This is the last pinion of a servo, and drives the output wheel: 34 teeth of module 0.5, 25°, shift -0.4, 17.6 mm over the tips, 4.5 mm face, 11 mm centres, reduction 3.4. With heights from that wheel's underside, a hardened wheel 2.4 mm thick and 15 mm across brings in 1.28 N m at stall from 4.7 to 7.1. Bronze bushes of 2.5 mm bore stand from 7.2 to 9.4 above and from -3.2 to -4.65 below, and between the lower bush and the output wheel's level a loose gear with a 2.51 mm bore must turn on the same axis. The bores of the upper bush and of the loose gear have a 0.3 mm chamfer at the mouth that faces the pinion's teeth. It runs greased, at up to 200 rpm, and 50,000 are made each year.

Ten teeth give the reduction of 3.4, and a shift of 0.4 keeps them from being undercut and brings the roots to 4.15 mm.

A separate pin of 2.5 mm would leave only 0.8 mm of metal under those roots, so the pinion is solid and has its own journals of 2.48 mm. The lower one is 4.8 mm long, since it also carries the loose gear. At stall the lower bush pushes with about 270 N, and at the shoulder that gives 270 x 3.9 / 1.5 mm³ = 700 MPa. This calls for case-hardened 16MnCr5, journals ground after hardening, and a 0.3 mm fillet at their roots.

Over the top 2.4 mm the teeth are turned down to 5.45 mm stubs. They fit a serrated hole in the wheel, which then needs no key. The teeth are hobbed in one pass over the whole 7.1 mm.

The part in build123d (millimetres):

```python
"""Third pinion."""

import math
from collections import namedtuple
from build123d import *

SMALL_LEAD_IN = 0.15
Gear = namedtuple("Gear", "module teeth shift tip_d")
THIRD_PINION = Gear(0.5, 10, 0.4, 6.3)
PRESSURE_ANGLE, BACKLASH = 25, 0.01  # off the thickness of each tooth
FIRST_WHEEL_T, SECOND_WHEEL_T, THIRD_WHEEL_T, OUTPUT_T = 0.8, 2, 2.4, 4.5
STUB = 0.45  # modules of tooth left outside the pitch circle where a pinion sits in its wheel
BUSH_BORE = 2.5
PIVOT_D = BUSH_BORE - 0.02
PIVOT_CHAMFER = 0.2
THIRD_PIVOT_R = 0.3
FLANGE_T = 0.2
FACE_GAP = 0.2
TRAY_Z = 24.4
FIRST_Z = TRAY_Z + FLANGE_T
SECOND_Z = FIRST_Z + FIRST_WHEEL_T + FACE_GAP
THIRD_Z = OUTPUT_Z = SECOND_Z + SECOND_WHEEL_T + FACE_GAP
THIRD_WHEEL_Z = OUTPUT_Z + OUTPUT_T + FACE_GAP
GEARS_TOP = THIRD_WHEEL_Z + THIRD_WHEEL_T
FIRST_PINION_L = THIRD_Z - FIRST_Z
THIRD_PINION_L = GEARS_TOP - THIRD_Z
UPPER_PIVOT_L = 2.1
THIRD_PIVOT_L = FIRST_PINION_L + 1.6
UP = (Align.CENTER, Align.CENTER, Align.MIN)


def polar(r, degrees):
    return r * math.cos(math.radians(degrees)), r * math.sin(math.radians(degrees))


def root_d(gear):
    return gear.module * (gear.teeth - 2.5 + 2 * gear.shift)


def stub_d(gear):
    return gear.module * (gear.teeth + 2 * STUB)


def flank(gear, inner_d, outer_d, thinning):
    """(radius, half the tooth's width in degrees) from inner_d to outer_d."""
    alpha = math.radians(PRESSURE_ANGLE)
    base_r = gear.module * gear.teeth / 2 * math.cos(alpha)
    at_pitch = (math.pi / 2 + 2 * gear.shift * math.tan(alpha) - thinning / gear.module) / gear.teeth
    points = []
    for k in range(5):
        r = (inner_d + (outer_d - inner_d) * k / 4) / 2
        roll = math.acos(min(base_r / r, 1))
        points.append((r, math.degrees(at_pitch + math.tan(alpha) - alpha - math.tan(roll) + roll)))
    return points


def teeth_sketch(gear):
    """The outline of a spur gear, with a tooth on +x."""
    points = flank(gear, root_d(gear), gear.tip_d, BACKLASH)
    (root_r, root_half), (tip_r, tip_half), pitch = points[0], points[-1], 360 / gear.teeth
    with BuildSketch() as outline:
        with BuildLine():
            for k in range(gear.teeth):
                a = k * pitch
                Spline([polar(r, a - half) for r, half in points])
                ThreePointArc(polar(tip_r, a - tip_half), polar(tip_r, a), polar(tip_r, a + tip_half))
                Spline([polar(r, a + half) for r, half in reversed(points)])
                ThreePointArc(polar(root_r, a + root_half), polar(root_r, a + pitch / 2), polar(root_r, a + pitch - root_half))
        make_face()
    return outline.sketch


def pinion(gear, length, stub_length, stub_on_top):
    """A pinion whose teeth are turned down to stubs at the end where its wheel goes on."""
    with BuildPart() as part:
        Cylinder(stub_d(gear) / 2, length, align=UP)
        chamfer(part.edges().filter_by(GeomType.CIRCLE).sort_by(Axis.Z)[-1 if stub_on_top else 0], SMALL_LEAD_IN)
        with Locations((0, 0, 0 if stub_on_top else stub_length)):
            Cylinder(gear.tip_d, length - stub_length, align=UP)
        extrude(teeth_sketch(gear), amount=length, mode=Mode.INTERSECT)
    return part.part


def pivots(length, lower_length, root_r):
    """The two journals of a pinion, as a spindle through it."""
    with BuildPart() as spindle:
        Cylinder(PIVOT_D / 2 + root_r + 0.02, length, align=UP)
        with Locations((0, 0, -lower_length)):
            Cylinder(PIVOT_D / 2, lower_length + length + UPPER_PIVOT_L, align=UP)
        tip, *roots, other_tip = spindle.edges().filter_by(GeomType.CIRCLE).group_by(SortBy.RADIUS)[0].sort_by(Axis.Z)
        fillet(roots, root_r)
        chamfer([tip, other_tip], PIVOT_CHAMFER)
    return spindle.part


with BuildPart() as part:
    add(pinion(THIRD_PINION, THIRD_PINION_L, THIRD_WHEEL_T, True))
    add(pivots(THIRD_PINION_L, THIRD_PIVOT_L, THIRD_PIVOT_R))

result = part.part
```
